- Holds the two rods, lead screw and motor of a horizontal slide in a vial handler. The slide and what it carries weigh about 1 kg, with their centre of mass at most 80 in front of the lower rod.
- Datum: x from the instrument's middle, y back from its front, z up from the bench.
- Rods: between x = -149 and 153, at (y, z) = (206, 46) and (233, 173), M4 threads in their ends.
- Screw: (225, 46), flanged bearing 11 outside; thrust 26 N.
- Motor at the left end, on (261.5, 145.4): 22 pilot, four M3 on a 26 square, 1.5 of belt adjustment.
- A separate plate closes the right end: M3 at the back (x = 143, z = 40 and 160) and front (143, 26).
- Floor: z = 10, M3 nuts at x = -100 and 130, y = 248 and 270.
- Circuit board standoffs at (-78, 260) and (-7, 260); at z = 30 one ribbon cable crosses front and back at x = 100, and another the back only, at x = -45.
- Slide's home sensor: inside the front lip, M2.5 nut at x = 94.5, z = 46.
- Motor's lead: out through the back wall at x = -101, z = 152, in a grommet for a 9 hole, laid in with its plug on; in again beside the second ribbon cable, at x = -73.
- Room: x ±160, y = 187 to 300, z up to 183.
- Solvent vapour; 3,000 a year.

The rods' left end, the motor and the floor fixing must keep their places to each other, so one folded piece carries them all. I cut it from 1.5 mm 304 sheet, whose cut edges need no coating against vapour.

It is a channel: floor, a front lip up to z = 69.5 and a back wall up to z = 182. The left end wall folds from the back wall. Left so, the rods would hang on that one upright fold, and the overhanging slide would twist it. An 18 mm tab therefore rises from the floor inside the end wall, and a 4 mm rivet at y = 203 joins them close to the lower rod.

The right end stays open, so the finished slide can be pushed in before the plate closes it.

The bearing's seat is reamed to 10.99 mm, because a laser-cut hole is too rough for a press fit. The motor's holes are slots for setting the belt. Windows of 58 × 8 mm pass ribbon cables.

CAD program (CadQuery, mm):

```python
"""Transport frame."""

import cadquery as cq

FRAME_SHEET = 1.5
CLINCH = 4.2  # hole for self-clinching nuts and standoffs, M2.5 and M3
FLOOR = 10
MAIN_PLUGS = {"lamp": (-110, -42), "transport": (-45, -42), "supply": (15, -42), "sampling": (100, -42), "fan": (50, 11)}  # plugs of the instrument's main board, which stands behind this frame; from that board's middle, at x = 0
GANTRY_X, GANTRY_Y, GANTRY_TOP, GANTRY_LIP = (-149, 153), (188, 281), 182, 69.5
GANTRY_SCREWS = [(x, y) for x in (-100, 130) for y in (248, 270)]
END_PLATE_SCREWS = [(143, z) for z in (40, 160)]
GANTRY_TAB, GANTRY_LAP = 18, 0.1  # a tab ties the front of each end wall to the channel, so that the rods do not hang on the back's fold
GANTRY_RIVET, LIP_SCREW = (203, 26), (END_PLATE_SCREWS[0][0], 26)  # the motor's wall is riveted to the floor's tab, and the end plate's tab is screwed to the lip
RIVET_D = 4
X_RODS = [(206, 46), (233, 173)]
X_SPINDLE = (225, 46)
X_MOTOR = (261.5, 145.4)
X_HOME, X_LEAD_HOLE = (94.5, 46), (-101, 152)  # the slide covers the sensor from the parked place to its right end; its dyed anodising reflects infrared
RIBBON_X, RIBBON_Z, RIBBON_WINDOW = MAIN_PLUGS["sampling"][0], 30, (58, 8)
LINK_BOARD = (-35, 260)
LINK_HOLES = [(-43, 0), (28, 0)]
F685 = 10.99
NEMA14_HOLES = 26
PILOT = 22


def square(side, about=(0, 0)):
    return [(about[0] + a * side / 2, about[1] + b * side / 2) for a in (-1, 1) for b in (-1, 1)]


def shifted(points, by):
    return [(u + by[0], v + by[1]) for u, v in points]


def motor_holes(plane, at, holes, depth, travel=0, angle=90):
    """Pilot and screw holes for a stepper; slots where it slides to tension its belt."""
    return (
        plane.pushPoints([at]).slot2D(PILOT + 0.2 + travel, PILOT + 0.2, angle)
        .pushPoints(square(holes, at)).slot2D(3.4 + travel, 3.4, angle)
        .extrude(depth)
    )


def ribbon_windows(plane, centres, depth):
    return plane.pushPoints(centres).rect(*RIBBON_WINDOW).extrude(depth).edges("|Y").fillet(2)


def make_transport_frame():
    t, (x0, x1), (y0, y1) = FRAME_SHEET, GANTRY_X, GANTRY_Y
    left, right, low = x0 + 3 * t, x1 - 1, FLOOR + 2 * t
    tab_x, tab_top = x0 + GANTRY_LAP, GANTRY_RIVET[1] + 2 * RIVET_D

    # channel: front lip, floor and the foot of the back
    channel = (
        cq.Workplane("YZ", origin=(left, 0, 0))
        .moveTo(y0, GANTRY_LIP)
        .lineTo(y0, low)
        .tangentArcPoint((2 * t, -2 * t))
        .lineTo(y1 - t, FLOOR)
        .tangentArcPoint((2 * t, 2 * t))
        .lineTo(y1 + t, 17)
        .lineTo(y1, 17)
        .lineTo(y1, low)
        .tangentArcPoint((-t, -t))
        .lineTo(y0 + 2 * t, FLOOR + t)
        .tangentArcPoint((-t, t))
        .lineTo(y0 + t, GANTRY_LIP)
        .close()
        .extrude(right - left)
    )

    # back and the motor's wall
    walls = (
        cq.Workplane("XY", origin=(0, 0, 17))
        .moveTo(right, y1 + t)
        .lineTo(x0 + t, y1 + t)
        .tangentArcPoint((-2 * t, -2 * t))
        .lineTo(x0 - t, y0)
        .lineTo(x0, y0)
        .lineTo(x0, y1 - t)
        .tangentArcPoint((t, t))
        .lineTo(right, y1)
        .close()
        .extrude(GANTRY_TOP - 17)
    )

    # the floor's tab
    tab = (
        cq.Workplane("XZ", origin=(0, GANTRY_RIVET[0] + GANTRY_TAB / 2, 0))
        .moveTo(left, FLOOR)
        .lineTo(tab_x + 2 * t, FLOOR)
        .tangentArcPoint((-2 * t, 2 * t))
        .lineTo(tab_x, tab_top)
        .lineTo(tab_x + t, tab_top)
        .lineTo(tab_x + t, low)
        .tangentArcPoint((t, -t))
        .lineTo(left, FLOOR + t)
        .close()
        .extrude(GANTRY_TAB)
    )
    frame = channel.union(walls).union(tab)

    # motor's wall
    end = cq.Workplane("YZ", origin=(x0 - t, 0, 0))
    frame = (
        frame
        .cut(end.pushPoints([GANTRY_RIVET]).circle((RIVET_D + 0.1) / 2).extrude(tab_x + t - (x0 - t)))
        .cut(end.pushPoints(X_RODS).circle(4.1 / 2).extrude(t))
        .cut(end.pushPoints([X_SPINDLE]).circle(F685 / 2).extrude(t))
        .cut(motor_holes(end, X_MOTOR, NEMA14_HOLES, t, 1.5))
    )

    # floor
    floor = cq.Workplane("XY", origin=(0, 0, FLOOR))
    frame = (
        frame
        .cut(floor.pushPoints(GANTRY_SCREWS).circle(3.4 / 2).extrude(t))
        .cut(floor.pushPoints(shifted(LINK_HOLES, LINK_BOARD)).circle(CLINCH / 2).extrude(t))
    )

    # back
    back = cq.Workplane("XZ", origin=(0, y1 + t, 0))
    lead_slot = (
        back.center(X_LEAD_HOLE[0], (X_LEAD_HOLE[1] + GANTRY_TOP) / 2)
        .rect(4, GANTRY_TOP - X_LEAD_HOLE[1])
        .extrude(t)
    )
    frame = (
        frame
        .cut(back.pushPoints(END_PLATE_SCREWS).circle(CLINCH / 2).extrude(t))
        .cut(back.pushPoints([X_LEAD_HOLE]).circle(9 / 2).extrude(t))
        .cut(ribbon_windows(back, [(RIBBON_X, RIBBON_Z), (MAIN_PLUGS["transport"][0] - 4, RIBBON_Z)], t))
        .cut(lead_slot)  # the X motor's lead is laid in from above, with its plug on
    )

    # front lip
    lip = cq.Workplane("XZ", origin=(0, y0 + t, 0))
    return (
        frame
        .cut(lip.pushPoints([X_HOME]).circle(CLINCH / 2).extrude(t))
        .cut(lip.pushPoints([LIP_SCREW]).circle(3.4 / 2).extrude(t))
        .cut(ribbon_windows(lip, [(RIBBON_X, RIBBON_Z)], t))
    )


result = make_transport_frame()
```
